Inside a robot's hollow upper arm, nine cables and hoses cross directly over a spinning motor shaft and its belt pulley. One piece must keep them apart and grip the lines so that they can't creep.

The datum is the shaft's axis and the underside of the arm's roof; x runs along the arm, depths go downward.
- The shaft's end is 16 mm down; the pulley's top is 26 mm down. The pulley is 47.4 mm across its flanges.
- Lines 3.5 to 6 mm thick run along x, side by side, 45 mm wide in all.
- A sponge pad 50 x 45 x 8 mm is stuck to the roof above them, centred at x = -5.
- The roof has countersunk holes for M3 screws at x = -25 and 15, y = ±26.5. The screws reach 8 mm below it.
- The arm's side walls are at about y = ±48.

300 a year.

Only 16 mm lies between roof and shaft, and it has to hold the lines, the pad and the guard. A shallow channel, open upward and drawn against the roof, does both jobs: its floor shields the lines, and its depth sets the squeeze.

The channel is 46 mm wide and 10.5 mm deep. Over a 6 mm hose the 8 mm pad is pressed to 4.5 mm, and over a 3.5 mm cable to 7 mm, so every line is held and none is crushed. With a 3 mm floor the guard is 13.5 mm high and clears the shaft's end by 2.5 mm. The pulley's rim reaches 1.7 mm past the guard's end at x = 22, but the lines leave the channel there 15.5 mm above it.

I mill it from 6061. The side legs are 7 mm wide, enough for M3 threads 9.5 mm deep, which bent sheet wouldn't offer. The channel runs straight through the 54 mm length, so a cutter makes it in plain passes. A corner-rounding cutter then runs across each end of the floor, and a file finishes the last 2 mm beside the legs.

The lines bend down past both ends of the floor, where sharp edges would chafe their sheaths. So the floor's upper edge is rounded to 1 mm at each end. The rounding starts 1 mm beyond the pad, which still presses the lines against flat floor over its whole length.

CAD program (build123d, mm):

```python
"""Belt guard. A channel over the elbow motor's shaft and pulley. Drawn up to the arm's roof, it clamps the harness against a sponge pad.
The origin is the middle of its underside, at the brief's x = -5 and 13.5 mm below the roof; z points up"""

from build123d import *

DOWN = (Align.CENTER, Align.CENTER, Align.MAX)


def grid(dx, dy, centre=(0, 0)):
    """The four corners of a rectangle."""
    return [(centre[0] + i * dx / 2, centre[1] + j * dy / 2) for i, j in ((-1, -1), (1, -1), (1, 1), (-1, 1))]


PITCH = {3: 0.5, 4: 0.7, 5: 0.8, 6: 1}
CORE = {3: 2.5, 4: 3.3, 5: 4.2, 6: 5}
GUARD = (54, 60, 13.5)
GUARD_WAY = (46, 10.5)
GUARD_EDGE = 1  # radius of the floor's upper edge at each end, where the lines bend down
GUARD_SCREWS = (40, 53)


def above(points, z):
    """Places for holes or screws that go down from a face at z."""
    return [Pos(x, y, z) for x, y in points]


def drill(places, d, depth, lead=0):
    """Round holes, with a 45 degree lead-in or countersink."""
    with Locations(*places):
        Cylinder(d / 2, depth, align=DOWN, mode=Mode.SUBTRACT)
        if lead:
            Cone(d / 2, d / 2 + lead, lead, align=DOWN, mode=Mode.SUBTRACT)


def tap(places, size, depth, blind=True):
    """Metric threads; a blind one is drilled three pitches deeper."""
    drill(places, size, depth)
    if blind:
        drill(places, CORE[size], depth + 3 * PITCH[size])


with BuildPart() as guard:
    with BuildSketch():
        RectangleRounded(*GUARD[:2], 3)
    extrude(amount=GUARD[2])
    with BuildSketch(Plane.XZ):  # the channel, seen from the side: all but the floor with its rounded ends
        Rectangle(2 * GUARD[0], GUARD[2], align=(Align.CENTER, Align.MIN))
        RectangleRounded(GUARD[0], 2 * (GUARD[2] - GUARD_WAY[1]), GUARD_EDGE, mode=Mode.SUBTRACT)
    extrude(amount=GUARD_WAY[0] / 2, both=True, mode=Mode.SUBTRACT)
    tap(above(grid(*GUARD_SCREWS), GUARD[2]), 3, 9.5)

result = guard.part
```
